A worm wheel in a round gear case drives a valve disc through a quarter turn. The case is open at the top, and its cover must also guide the wheel's upper hub. Heights are from the case's top face, upwards positive.

- Case: 300 mm outside; register bore 273 mm, 5 deep; eight M6 threads on a 284 mm circle, the first at 22.5° from the shut position.
- Wheel hub: 99.88 mm, up to +10, with an O-ring round it at −7 that needs a bore to seal in.
- Wheel collar: 116 mm across, top face at −14.5, to be kept from rising more than 0.5 mm.
- Side load from the hub: up to 25 kN. Upward push from the collar when shutting: up to 11 kN.
- A pointer on the hub, with its underside at +10 and its tip at radius 90, must show the position from shut to open.
- Grease inside, rain outside.
- 200 a year.

This cover is a bearing as well as a lid. A boss reaching down to −14 leaves 13 mm of bore bearing beside chamfers and O-ring groove, so 25 kN gives about 19 MPa. Grey iron runs well against the greased hub, and is sand cast, turned and painted.

A spigot of 272.9 mm, 4 deep, passes the side load into the case, so the M6 bolts only hold the cover down: 11 kN over eight is 1.4 kN each. The boss's lower face stops the collar after 0.5 mm. Chamfers at the bore lead the O-ring in. Liquid gasket between the cover's rim and the case's top face seals that joint.

The plate is 8 mm thick at the bolts and 12 mm inside the register, and stays 2 mm under the pointer. Its weak place is beside the boss, where 11 kN bends it to roughly 65 MPa if the boss stays flat, and to more if it tilts. Grey iron is brittle, so the cover needs a proof load.

Five engraved marks, 22.5° apart and just outside the pointer's tip, form the scale. They are all alike, so by themselves they would not tell shut from open. SHUT is therefore engraved beyond the end mark on the program's X axis and OPEN beyond the one on its Y axis, in letters 8 mm high and 0.5 mm deep, centred at radius 122 with their tops outward. The eight bolt holes would also let the cover go on turned by 45° or more, so the fitter checks, with the disc shut, that the pointer stands at SHUT.

The model, in FreeCAD:

```python
"""Top cover."""

import FreeCAD as App
import Part
from FreeCAD import Vector

TRAVEL = 90
CLEAR = {6: 6.6, 8: 9, 12: 13.5}
WHEEL_HUB = 100
CASE_D = 300
REGISTER_D = 273
REGISTER_H = 4
COVER_T, COVER_CIRCLE, COVER_BOSS_D, COVER_BOSS_H = 8, 284, 130, 14
TICKS = 5
TICK = (94, 112, 2, 0.5)
WORDS, WORD_AT = {"SHUT": 0, "OPEN": TRAVEL}, 122  # angles and radius
LETTER_W, LETTER_H, LETTER_STEP = 5, 8, 7
LETTERS = {  # outlines of strokes 1 mm wide; O and P have an island too
    "S": [[(0, 0), (5, 0), (5, 4.5), (1, 4.5), (1, 7), (5, 7), (5, 8), (0, 8), (0, 3.5), (4, 3.5), (4, 1), (0, 1)]],
    "H": [[(0, 0), (1, 0), (1, 3.5), (4, 3.5), (4, 0), (5, 0), (5, 8), (4, 8), (4, 4.5), (1, 4.5), (1, 8), (0, 8)]],
    "U": [[(0, 0), (5, 0), (5, 8), (4, 8), (4, 1), (1, 1), (1, 8), (0, 8)]],
    "T": [[(2, 0), (3, 0), (3, 7), (5, 7), (5, 8), (0, 8), (0, 7), (2, 7)]],
    "O": [[(0, 0), (5, 0), (5, 8), (0, 8)], [(1, 1), (4, 1), (4, 7), (1, 7)]],
    "P": [[(0, 0), (1, 0), (1, 3.5), (5, 3.5), (5, 8), (0, 8)], [(1, 4.5), (4, 4.5), (4, 7), (1, 7)]],
    "E": [[(0, 0), (5, 0), (5, 1), (1, 1), (1, 3.5), (4, 3.5), (4, 4.5), (1, 4.5), (1, 7), (5, 7), (5, 8), (0, 8)]],
    "N": [[(0, 0), (1, 0), (1, 5.8), (4, 0), (5, 0), (5, 8), (4, 8), (4, 2.2), (1, 8), (0, 8)]],
}
ORIGIN, Z_AXIS = Vector(0, 0, 0), Vector(0, 0, 1)


def polygon(points):
    """A closed wire through the points."""
    return Part.makePolygon(points + points[:1])


def turned(*points):
    """A solid of revolution about z, from (diameter, z) corners."""
    profile = polygon([Vector(d / 2, 0, z) for d, z in points])
    return Part.Face(profile).revolve(ORIGIN, Z_AXIS, 360)


d, spigot = CASE_D - 2, REGISTER_D - 0.1
cover = turned(
    (WHEEL_HUB, 2 - COVER_BOSS_H),
    (WHEEL_HUB + 2, -COVER_BOSS_H),
    (COVER_BOSS_D, -COVER_BOSS_H),
    (COVER_BOSS_D, -REGISTER_H),
    (spigot, -REGISTER_H),
    (spigot, 0),
    (d, 0),
    (d, COVER_T - 1),
    (d - 2, COVER_T),
    (WHEEL_HUB + 2, COVER_T),
    (WHEEL_HUB, COVER_T - 2),
)
hole = Part.makeCylinder(CLEAR[6] / 2, COVER_T + 2, Vector(COVER_CIRCLE / 2, 0, -1))
for k in range(8):
    cover = cover.cut(hole.rotated(ORIGIN, Z_AXIS, 22.5 + 45 * k))

# the scale, from shut to open
start, end, r = TICK[0], TICK[1], TICK[2] / 2
a, b = Vector(start, -r, COVER_T), Vector(end, -r, COVER_T)
c, e = Vector(end, r, COVER_T), Vector(start, r, COVER_T)
slot = Part.Wire([
    Part.LineSegment(a, b).toShape(),
    Part.Arc(b, Vector(end + r, 0, COVER_T), c).toShape(),
    Part.LineSegment(c, e).toShape(),
    Part.Arc(e, Vector(start - r, 0, COVER_T), a).toShape(),
])
tick = Part.Face(slot).extrude(Vector(0, 0, -TICK[3]))
for k in range(TICKS):
    cover = cover.cut(tick.rotated(ORIGIN, Z_AXIS, TRAVEL * k / (TICKS - 1)))

# the words beyond its end marks, with their tops outward
for word, angle in WORDS.items():
    for k, letter in enumerate(word):
        left = LETTER_STEP * (k - (len(word) - 1) / 2) - LETTER_W / 2
        low = WORD_AT - LETTER_H / 2
        outlines = [
            polygon([Vector(left + x, low + y, COVER_T) for x, y in outline])
            for outline in LETTERS[letter]
        ]
        face = Part.makeFace(outlines, "Part::FaceMakerBullseye")
        engraving = face.extrude(Vector(0, 0, -TICK[3]))
        cover = cover.cut(engraving.rotated(ORIGIN, Z_AXIS, angle - 90))

result = cover
Part.show(result)
```
